Job: an overhung pivot pin for the tilt links of a hoist-hung glass lifter. Take the outer face of the yoke's cheek as x = 0, positive outward. The reamed 20 mm seat runs from there to x = -22.2, with 0.75 mm lead-ins.

Beyond it a link turns on the pin in a PTFE-lined bush, 20 mm bore, from x = -22.7 to -34.2. The arm's plate starts at x = -35.8 and the pin mustn't touch it. The link pulls with up to 7 kN, centred at x = -28.5.

A keeper plate 4.76 mm thick, painted 0.08 mm a face, lies on the cheek's outer face. Its end reaches 3.7 mm inside the pin's outline and has to stop the pin sliding and turning. The pin goes in from outside and must come out again for service. Make 1,200 a year.

The pin is a plain 19.97 mm cylinder, 44 mm long, so it slides in from outside. It reaches x = -34: nearly the whole bush, yet 1.8 mm short of the arm's plate.

Bending at the seat's mouth is 7,000 N x 7 mm / 785 mm³ = 62 MPa, and it rises somewhat inside the seat. Less the bush's rounded mouth and the pin's chamfer, the bush sees about 7,000 / (20 x 9.1) = 38 MPa. Strength is ample; the surface matters more, because a PTFE lining lasts only on a hard, smooth shaft. So it is turned from 42CrMo4, induction hardened and ground.

The outer end stands 10 mm proud, which gives something to grip for removal. A flat-bottomed slot, 5.2 mm wide and 4 mm deep, is milled there for the keeper. The painted plate is 4.92 mm thick, so it drops in with 0.28 mm to spare. The slot's flanks stop the pin sliding and its flat floor stops it turning, without a head, a thread or a cross hole in the loaded length. Both ends have 0.8 mm chamfers.

The part in build123d (millimetres):

```python
"""Yoke pin. Stands in through the yoke's cheek, whose outer face is x = 0."""

from build123d import *

PLATE_5 = 4.76
PIVOT_D = 20
PIVOT_PLAY = 0.03
PIN_CHAMFER = 0.8
YOKE_PIN_IN, YOKE_PIN_OUT, KEEPER_SLOT_W, KEEPER_DEPTH = 34, 10, 5.2, 4  # the first two from the cheek's outer face
UP = (Align.CENTER, Align.CENTER, Align.MIN)
CUT = Mode.SUBTRACT

with BuildPart() as pin:
    with BuildSketch(Plane.YZ.offset(-YOKE_PIN_IN)):
        Circle((PIVOT_D - PIVOT_PLAY) / 2)
    extrude(amount=YOKE_PIN_IN + YOKE_PIN_OUT)
    chamfer(pin.edges().filter_by(GeomType.CIRCLE), PIN_CHAMFER)
    with Locations((PLATE_5 / 2, 0, PIVOT_D / 2 - KEEPER_DEPTH)):
        Box(KEEPER_SLOT_W, PIVOT_D, PIVOT_D, align=UP, mode=CUT)

result = pin.part
```
